Three leads, one of 5 mm and two of 3 mm, enter a wet serving chamber through its stainless rear wall and go down to a cable chain. They need a guard on the way.
- Datum: centre of the 16 mm hole in the wall where they enter.
- The chain's fixed end lies 327 mm lower, 38 mm to the left and 41 mm in front of the wall.
- Moving chain parts pass 30 mm in front of the wall, up to 256 mm below the datum.
- A cover's floor lies 38 mm above the datum and keeps drips off.
- The chamber is splashed with mix and sauce and is wiped with cleaner; leave no loose joints on the wall.
- One per kiosk, 300 a year.

What matters is a smooth, closed way down the wall that a cloth can follow. A length of 25 x 25 x 1.5 mm stainless tube does this with one saw cut at each end and one drilled hole, once its edges on the wall are sealed. A folded channel would need a brake, and would be closed only once both its long edges were welded to the wall.

The tube is 285 mm long. It starts 25 mm above the wall's hole, 13 mm below the sheltering cover, and ends 260 mm below the hole, where the leads come out toward the chain. Its 25 mm depth leaves 5 mm to the moving chain parts. Inside it is 22 mm wide, ample for leads of 5, 3 and 3 mm side by side.

The rear wall has a 16 mm hole that matches the chamber's. Both ends stay open: leads can be fished through, and water runs out. Grade 304 resists the cleaner and can be welded to the stainless wall.

The tube's corners, rounded to 3 mm, would by themselves leave a groove 3 mm deep along each side against the wall, where mix lodges out of a cloth's reach. So short welds along both sides hold the tube, and food-grade silicone then fills both grooves and closes the top and bottom edges on the wall. The leads turn over the edges of the hole and of the lower end, which could chafe them if left raw. Both edges of the tube's hole and those of its lower end are therefore rounded to 0.5 mm. The wall's hole needs the same care: its designer is asked to round both edges to 0.4 mm, as that sheet is only 1 mm thick, before the tube is welded on.

The model, in CadQuery:

```python
"""Cable duct.

x and y count from the tube's axis, with -y to the front, and z from the ground under the kiosk.
The brief's datum, the centre of the wall's hole, is at (0, 12.5, 1060). Only the first of WALL_HOLES is this duct's.
Silicone fills the grooves that the tube's round corners leave against the wall.
"""

import cadquery as cq


def box_tube(plane, w, h, wall, length):
    outside = plane.rect(w, h).extrude(length).edges("|Z").fillet(2 * wall)
    inside = plane.rect(w - 2 * wall, h - 2 * wall).extrude(length).edges("|Z").fillet(wall)
    return outside.cut(inside)


DUCT_X = 38
DUCT_Z = (800, 1085)
WALL_HOLE_D = 16
EDGE_R = 0.5  # on the edges that the leads turn over
WALL_HOLES = [(DUCT_X, DUCT_Z[1] - 25), (-375, 1110), (-375, 1135)]

duct = box_tube(cq.Workplane("XY", origin=(0, 0, DUCT_Z[0])), 25, 25, 1.5, DUCT_Z[1] - DUCT_Z[0])
duct = duct.cut(
    cq.Workplane("XZ", origin=(0, 12.5, WALL_HOLES[0][1])).circle(WALL_HOLE_D / 2).extrude(1.5)
)
lower_end = duct.edges("<Z")
hole_rims = duct.edges(cq.selectors.RadiusNthSelector(-1))
duct = lower_end.add(hole_rims).fillet(EDGE_R)

result = duct
```
